Stiffener for the rubber seal on the end of a guide block.
- Datum: outer face of the plastic end cap, on the centreline at the underside. The cap's face is about 43 x 24.6.
- Two M2.5 screws at y ±19, z 9.6 clamp the part to the cap; their 4.5 mm heads bear on it.
- An M6 grease plug at y 0, z 19.4 passes through it and clamps it too.
- The rail passes through: 20 wide, top at z 12.9. The rubber lip needs 1.5 between this part and the rail.
- Rubber will be moulded round it, and should cover its outer edge by at least 0.5 within 42.8 x 24.5.
- The seal must be shifted slightly to centre it on the rail before tightening.
- 200,000 needed each year.

The screws need a hard face to bear on, and the rubber needs a frame that holds its shape round the rail. A flat stamping in DC01, 1.5 mm thick, gives both; it is tumbled and blackened.

The opening stands 1.6 mm off the rail's head for the lip. The outer edge stays 0.8 mm inside the rubber's outline.

The screws sit in slots 2.7 mm wide, open to the sides, and the plug in a 6.2 mm hole, so the plate can shift 0.1 mm each way while the seal is centred. The plate closes right round the plug's hole, with webs of 1.8 mm below and 1.2 mm above, so the middle is clamped as well as the sides. Corners are rounded, mostly to 0.8 mm, for the blanking tool.

The part in CadQuery (millimetres):

```python
"""Seal plate."""

import cadquery as cq

RAIL_W = 20
RAIL_H = 17.5
RAIL_FOOT = -4.6
RAIL_TOP = RAIL_FOOT + RAIL_H
MID_Z = 9.6
BODY_H = 25.4
SCREW_D = 2.5
SCREW_CLEAR = 2.7
SEAL_SCREW_Y = 19
PORT_Z = BODY_H - 6
SEAL_W = 42.8
SEAL_H = 24.5
PLATE_T, PLATE_RIM, PLATE_R, PLATE_HOLE = 1.5, 0.8, 0.8, 6.2
PLATE_GAP = 1.6  # to the rail


def plate_outline():
    """Corners (y, z, radius): round the rail, and into the slots of the screws."""
    inner, side, top, slot = RAIL_W / 2 + PLATE_GAP, SEAL_W / 2 - PLATE_RIM, SEAL_H - PLATE_RIM, SCREW_CLEAR / 2
    half = [(inner, RAIL_TOP + PLATE_GAP, PLATE_R), (inner, PLATE_RIM, PLATE_R), (side, PLATE_RIM, PLATE_R),
            (side, MID_Z - slot, PLATE_R), (SEAL_SCREW_Y - slot, MID_Z - slot, SCREW_D / 2),
            (SEAL_SCREW_Y - slot, MID_Z + slot, SCREW_D / 2), (side, MID_Z + slot, PLATE_R), (side, top, PLATE_R)]
    return half + [(-y, z, r) for y, z, r in reversed(half)]


plate = cq.Workplane("YZ").polyline([(y, z) for y, z, _ in plate_outline()]).close().extrude(PLATE_T)
for y, z, r in plate_outline():
    plate = plate.edges(cq.selectors.NearestToPointSelector((PLATE_T / 2, y, z))).fillet(r)
plate = plate.faces(">X").workplane(origin=(0, 0, PORT_Z)).hole(PLATE_HOLE)

result = plate
```
